Along the roof edge of an outdoor robot, a sponge strip seals the joint between the side panel and the lid and covers beside it. The strip needs something firm beneath it from x = -65 to x = 282 on the near side. Fifty a year.

Coordinates are x aft, y outward from the centre plane and z above ground. The skin's edge lies at y = 130 and runs through z = 648 at x = 0, 646 at x = 130 and 639 at x = 260. The strip's underside lies 6.5 mm below the skin, from y = 122.2 to 136.2, and its tilt changes along the way with the skin. It presses down with 8 kPa.

The only support is the side frame: 1.9 mm sheet with faces at y = 122 and 123.9, whose top edge follows the skin's edge 7.5 mm below it. An M4 button head, 7.6 mm across, sits on its outer face at x = 252, z = 626 and must stay reachable.

The strip is 14 mm wide and the frame under it only 1.9 mm, so most of the seal hangs outside. The ledge hooks over the frame's edge and reaches out under the rest.

Its top copies the strip's changing tilt. Folded sheet can't do that without a tool, so I sinter it in PA12.

A leg about 5 mm high lies against the frame's outer face and is bonded there. The hook over the top edge sets the height, with 0.2 mm left for adhesive. From the leg a flange reaches 10.7 mm outward. It is about 3.5 mm thick at its root and 1.6 mm at its tip. The seal presses on it with under 0.1 N per mm of length, so bending is slight, and the taper saves weight where nothing is needed.

An 8.5 mm hole on the hinge screw's axis notches the leg, so the button head passes and a key still reaches it.

CAD program (FreeCAD, mm):

```python
"""Near top ledge, drawn in its place on the robot: x aft, z above ground, and the near side at negative y."""

import math
import FreeCAD as App
import Part
from FreeCAD import Vector

BOND = 0.1
SHEET_T = 1.9
FRAME_Y = 122
FRAME_INSET = 7.5
FRAME_OUT = FRAME_Y + SHEET_T
BAND = 130
CHEEK_Y = 230
WALL = 2.5
SKIN_ROWS = [
    ((50, 190), (50, 196), (50, 200), (50, 206)),
    ((-100, 193), (-100, 199), (-100, 203), (-98, 211)),
    ((-195, 200), (-192, 208), (-186, 215), (-172, 232)),
    ((-280, 216), (-266, 228), (-243, 246), (-212, 272)),
    ((-346, 262), (-313, 272), (-277, 289), (-236, 308)),
    ((-368, 322), (-328, 325), (-288, 331), (-244, 340)),
    ((-384, 410), (-328, 410), (-288, 410), (-244, 410)),
    ((-389, 485), (-326, 490), (-286, 482), (-242, 474)),
    ((-369, 555), (-312, 539), (-274, 523), (-230, 506)),
    ((-326, 616), (-274, 590), (-243, 563), (-204, 532)),
    ((-222, 644), (-208, 629), (-192, 607), (-168, 562)),
    ((-130, 654), (-130, 644), (-125, 626), (-115, 580)),
    ((0, 657), (0, 648), (0, 631), (0, 586)),
    ((130, 654), (130, 646), (130, 629), (130, 584)),
    ((262, 647), (260, 639), (257, 622), (250, 577)),
    ((352, 631), (348, 621), (328, 600), (305, 558)),
    ((412, 572), (398, 566), (372, 550), (342, 526)),
    ((447, 473), (428, 470), (404, 466), (374, 458)),
    ((464, 360), (444, 360), (428, 360), (400, 360)),
    ((455, 268), (440, 270), (425, 275), (400, 284)),
    ((424, 206), (416, 212), (402, 220), (382, 234)),
    ((350, 186), (350, 192), (348, 197), (344, 204)),
    ((200, 188), (200, 194), (200, 198), (200, 204)),
]
SPINE, RIM, SHOULDER, CHEEK = range(4)
SEAL_W, SEAL_T, SEAL_BITE = 14, 6, 2  # soft sponge, drawn free: squeezed by a third it presses with 8 kPa
SEAL_SEAT = WALL - SEAL_BITE + SEAL_T
SEAL_ROOT = FRAME_Y + 0.2
LEDGE_T = 1.6
LEDGE_ROOT = 9.5
LEDGE_FOOT = 12.5
LEDGES = {"top": (46, 57)}  # first and last of the rim's stations, four to a row of the skin
HINGE = (252, 626)

SKIN_RUN = [0.0]
for a, b in zip(SKIN_ROWS, SKIN_ROWS[1:] + SKIN_ROWS[:1]):
    SKIN_RUN.append(SKIN_RUN[-1] + math.dist(a[RIM], b[RIM]))


def outline(column, steps=2):
    """Points round one column of the skin's rows, and their inward normals."""
    curve = Part.BSplineCurve()
    curve.interpolate(Points=[Vector(row[column][0], 0, row[column][1]) for row in SKIN_ROWS], PeriodicFlag=True, Parameters=SKIN_RUN)
    run = [a + (b - a) * k / steps for a, b in zip(SKIN_RUN, SKIN_RUN[1:]) for k in range(steps)]
    points, normals = [], []
    for t in run:
        place, tangent = curve.getD1(t)
        points.append(place)
        normals.append(tangent.normalize().cross(Vector(0, -1, 0)))
    return points, normals


OUTLINES = [outline(column, 4) for column in (SPINE, RIM, SHOULDER, CHEEK)]


def seam_station(k):
    """At one station of the near rim: a point by its y and its depth, and the line across the seam at a depth under the skin."""
    spine, rim, shoulder, far_edge = (points[k] for points, normals in OUTLINES)
    inward = OUTLINES[RIM][1][k]
    cover = 2 * (rim - spine).dot(inward) / BAND
    panel = (shoulder * 4 - rim * 3 - far_edge).dot(inward) / (CHEEK_Y - BAND)

    def point(y, depth):
        return rim + inward * depth + Vector(0, -y, 0)

    def across(under):
        return [point(y, slope * (y - BAND) + under * math.hypot(1, slope))
                for y, slope in ((SEAL_ROOT, cover), (BAND, (cover + panel) / 2), (SEAL_ROOT + SEAL_W, panel))]

    return point, across


def ledge(name):
    """Hooked over the side frame's edge and bonded to its face, it backs the seam seal over its whole width"""
    (first, last), cap, foot = LEDGES[name], FRAME_INSET - 2 * BOND, FRAME_OUT + LEDGE_T
    hook = [(foot, LEDGE_ROOT), (foot, LEDGE_FOOT), (FRAME_OUT, LEDGE_FOOT), (FRAME_OUT, cap), (SEAL_ROOT, cap)]
    sections = []
    for k in range(first, last + 1):
        point, across = seam_station(k)
        corners = across(SEAL_SEAT) + across(SEAL_SEAT + LEDGE_T)[-1:] + [point(*corner) for corner in hook]
        sections.append(Part.makePolygon(corners + corners[:1]))
    part = Part.makeLoft(sections, True, False, False, 8)
    hole = Part.makeCylinder(8.5 / 2, CHEEK_Y - FRAME_Y, Vector(HINGE[0], -FRAME_Y, HINGE[1]), Vector(0, -1, 0))
    return part.cut(hole).removeSplitter()


result = ledge("top")
Part.show(result)
```
